The door of a 400 A switchgear drawer swings on one concealed hinge, and this is the half that belongs to the door. Measure from the inside faces of the door's front sheet and of its hinge-side flange, which meet in a 2 mm radius. The 5 mm pin stands upright, 8 behind the sheet and 6 from the flange. It passes two fixed ears that measure 180 over their outer faces and, with the door shut, reach 34 from the flange. The frame begins 23 behind the sheet. If someone leans on the open door, its stay pulls with 670 N, 130 above the hinge's middle. The door's M6 earth bolt also needs a thread near the hinge. The part is joined to the painted steel door for good, and 2,400 are needed each year.

Two arms joined by a web put the pin in line above and below the ears, and the web gives the earth bolt its thread. The arms stand 181 apart inside: 0.5 mm of play at each ear absorbs the scatter of the folds and the paint.

The stay pulls above the hinge, so the upper arm takes more than the whole pull: 670 x (130 + 92) / 184 = 810 N. On a 5 mm pin and 3 mm of steel that is 54 MPa, easy for S355.

The arms reach 58 mm from the flange, which puts the web well clear of the ears. They are 19 deep, 4 short of the frame, and cut back to 14 around the pin. A 2.5 mm corner radius nests in the door's fold.

The yoke is laser-cut and both arms are folded; the pin's holes are then reamed in line and the M6 hole tapped. It is TIG-stitched on edge behind the door's face, which leaves the front unpierced, and coated with the door. For the coating, the pin's holes and the M6 thread are plugged and the web's outer face is masked round the thread: powder would bind the pin and insulate the earth bolt.

The part in CadQuery (millimetres):

```python
"""Tall hinge yoke. The inside faces of the door's flange and sheet lie at x = 6 and y = -23; z = 0 is the hinge's middle."""

import cadquery as cq

T = 2
FACE = -25
DOOR_EDGE = 4
PIVOT = (12, -15)
HINGE_PIN = 5
YOKE_PLAY = 0.5
YOKE_T, YOKE_BEND, YOKE_X, YOKE_DEPTH = 3, 6, 64, 19
YOKE_EARTH = (YOKE_X, FACE + T + YOKE_DEPTH / 2)
EARTH_BOLT = 6


def yoke_arm():
    """It nests in the corner of the door."""
    (x, y), edge, back = PIVOT, DOOR_EDGE + T, FACE + T
    return (
        cq.Workplane("XY")
        .polyline([
            (edge, back), (YOKE_X, back), (YOKE_X, back + YOKE_DEPTH),
            (x + 8, back + YOKE_DEPTH), (x + 3, y + 6), (edge, y + 6),
        ])
        .close()
        .extrude(span, both=True)
        .edges("|Z and <X and <Y")
        .fillet(T + 0.5)
    )


def rounded_block(x, half, r):
    """A block from the YZ plane to x, with its two far corners rounded."""
    return (
        cq.Workplane("XZ", origin=(0, back, 0))
        .center(x / 2, 0)
        .rect(x, 2 * half)
        .extrude(-YOKE_DEPTH)
        .edges("|Y and >X")
        .fillet(r)
    )


span = 180

half, back = span / 2 + YOKE_T + YOKE_PLAY, FACE + T
yoke = (
    rounded_block(YOKE_X, half, YOKE_BEND + YOKE_T)
    .cut(rounded_block(YOKE_X - YOKE_T, half - YOKE_T, YOKE_BEND))
    .intersect(yoke_arm())
)
pin_hole = cq.Workplane("XY").center(*PIVOT).circle(HINGE_PIN / 2).extrude(span, both=True)
earth_hole = cq.Workplane("YZ", origin=(*YOKE_EARTH, 0)).circle(EARTH_BOLT / 2).extrude(-YOKE_T)

result = yoke.cut(pin_hole).cut(earth_hole)
```
